Left half of a cover round the tilting lance gear under a washing drone. It keeps spray and hands out. Positions in mm from the lance's tilt axis at the centre plane.

- Right half: meets it at the centre plane.
- Mounting flap: face 54 left, from 18 behind to 56 ahead, 34 to 51 up. M3 threads 12 behind and 46 ahead, 40 up.
- Hull's underside: 55 up, flat to 42 left. Beyond that it slopes up, to 70 up at 50 left.
- Leg collar, from 28 up: 53 left at 53 behind, 60 left at 31 behind. The hull's leg socket above it leans in: at 53 up it reaches 41 left at 51 behind, and 46 left at 37 behind.
- Servo: reaches 53 left, 10 behind to 30 ahead, 10 up and down.
- Lance: 18 diameter, swings from 10° up to 30° down. Its 26 mm square holder reaches 55 ahead of the axis and swings with it.
- A 4 mm cable enters from the front on the centre plane, 40 up.
- Load: only propeller wash and handling. It comes off often for service.
- 100 a year.

The cover carries nothing, so it should be light and quick to take off. I sinter it in PA12 with 2 mm walls; a hundred a year doesn't pay for a mould.

The inside is 54 mm from the centre plane, so the wall lies flat on the flap and clears the servo by 1 mm. Two 3.4 mm holes match the flap's threads. The top ends 2 mm below the hull's flat underside, and its cut rear corner clears the leg's socket by about 1.7 mm and the collar by more. At the side the hull slopes away, and the wall alone would leave a gap of 11.5 mm, which lets spray in ahead of and behind the flap. So the top has two 2 mm ledges, from the wall in to 35 mm from the centre plane. They reach under the hull's flat part and leave 2 mm there. One runs from 58 mm ahead of the axis to the front wall, and one from 24 mm behind it to the rear wall. The cover comes off downward, past the leg's collar, and the rear ledge clears the servo's bracket by 3 mm on the way. That leaves a 6 mm slit behind the flap, where a little spray still gets in; the servo is waterproof.

In front, half of a 22 mm slot gives the lance 2 mm on each side. It runs from the top edge down through the floor, which covers the swing from 10 degrees up to 30 down and passes the cable above the lance. A slot that ended 30 mm above the axis would do for the swing, but a rising lance would come within 7 mm of its end and nip a finger there. Now the nearest hard edge above the lance is the mounting plate's, 26 mm away at the least; ISO 13854 asks for 25 to spare a finger.

The slot alone doesn't keep spray and fingers out: with the lance 30 degrees down, 88 mm of it stands open above the lance. So a 1 mm rubber lip, 21 mm wide, is glued on outside along the slot and reaches to the centre plane, against the spray. A finger can still push past it. Some 30 mm behind the wall the tilt lever rises to within 9 mm of the mounting plate, and the lance dips to within 15 mm of the floor, so a finger can still be nipped in there. A weatherproof label beside the slot therefore says to switch off first.

The right half needs the same slot, ledges, lip and label, mirrored and to the same sizes, and I ask its designer for them.

The floor lies 62 mm below the axis, well under the holder at its lowest. The lower edges are rounded to 5.5 mm outside and 3.5 inside. The wall isn't even there: where it slopes in to the floor, it runs from 1.4 mm at its thinnest, at the rear, to 2.8 mm by the floor. That still sinters well and is enough for a cover that carries nothing.

The model, in FreeCAD:

```python
"""Left shell. x points right, y ahead and z up; the lance's tilt axis lies at y = 60, z = 150."""

import math

import FreeCAD as App
import Part
from FreeCAD import Vector

WALL = 2  # sintered nylon shells
CLEAR = {2.5: 2.9, 3: 3.4, 4: 4.5}  # ISO 273 clearance holes
BOX_HALF = 56
BOX = [(88, 42, 30, 126, (7, 7), (7, 7)), (108, BOX_HALF, 8, 140, (9, 9), (9, 9)),
       (170, BOX_HALF, 10, 137, (12, 16), (9, 9)), (203, BOX_HALF, 10, 136, (22, 30), (9, 9))]
CORNER_R, BOX_BLEND = 6, 5.5
LEDGE_X, LEDGES = 35, ((8, 36), (118, 140))  # the ledges' inner edge, and their runs along y
TILT_Z = 150
KNOB_Y, BOX_SCREW_Y, BOX_SCREW_Z = 48, 106, 190
LANCE_D = 18


def plan(row, inset=0, lift=0):
    """A shell's outline at one row: an oblong with cut and rounded corners."""
    z, half, rear, front, (rx, ry), (fx, fy) = row
    w, y0, y1, less = half - inset, rear + inset, front - inset, 0.5 * inset
    right = [(w - rx + less, y0), (w, y0 + ry - less), (w, y1 - fy + less), (w - fx + less, y1)]
    points = [Vector(x, y, z + lift) for x, y in right + [(-x, y) for x, y in reversed(right)]]
    r = max(CORNER_R - inset, 1)
    arcs = []
    for i, corner in enumerate(points):
        back = (points[i - 1] - corner).normalize()
        ahead = (points[(i + 1) % len(points)] - corner).normalize()
        half_angle = back.getAngle(ahead) / 2
        trim = r / math.tan(half_angle)
        middle = (back + ahead).normalize() * (r / math.sin(half_angle) - r)
        arcs.append((corner + back * trim, corner + middle, corner + ahead * trim))
    edges = []
    for i, arc in enumerate(arcs):
        edges.append(Part.Arc(*arc).toShape())
        edges.append(Part.LineSegment(arc[2], arcs[(i + 1) % len(arcs)][0]).toShape())
    return Part.Wire(edges)


def skin(rows, inset=0, floor=0):
    """The solid through a shell's rows; inset and floor give the room inside it."""
    lifts = [floor] + [0] * (len(rows) - 1)
    return Part.makeLoft([plan(row, inset, lift) for row, lift in zip(rows, lifts)], True, True)


# they close the gap beside the hull's flat underside
ledges = [Part.makeBox(BOX_HALF - LEDGE_X, y1 - y0, WALL, Vector(-BOX_HALF, y0, BOX[-1][0] - WALL))
          for y0, y1 in LEDGES]

boxes = []
for inset in (0, WALL):
    box = skin(BOX, inset, inset)
    chines = [e for e in box.Edges
              if abs(e.Vertexes[0].Z - e.Vertexes[-1].Z) < 0.01 and e.CenterOfMass.z < TILT_Z]
    boxes.append(box.makeFillet(BOX_BLEND - inset, chines))
outer, room = boxes

# the room inside stops at the ledges
for ledge in ledges:
    room = room.cut(ledge)
shell = outer.cut(room)

# the lance swings in this slot, open at the top to spare fingers; a rubber lip is glued on along it
slot_w = LANCE_D + 4
shell = shell.cut(Part.makeBox(slot_w, 40, 140, Vector(-slot_w / 2, 116, TILT_Z - 70)))

# left half
shell = shell.common(Part.makeBox(100, 200, 200, Vector(-100, -20, 50)))

for y in (KNOB_Y, BOX_SCREW_Y):
    shell = shell.cut(Part.makeCylinder(CLEAR[3] / 2, 60, Vector(0, y, BOX_SCREW_Z), Vector(-1, 0, 0)))

result = shell
Part.show(result)
```
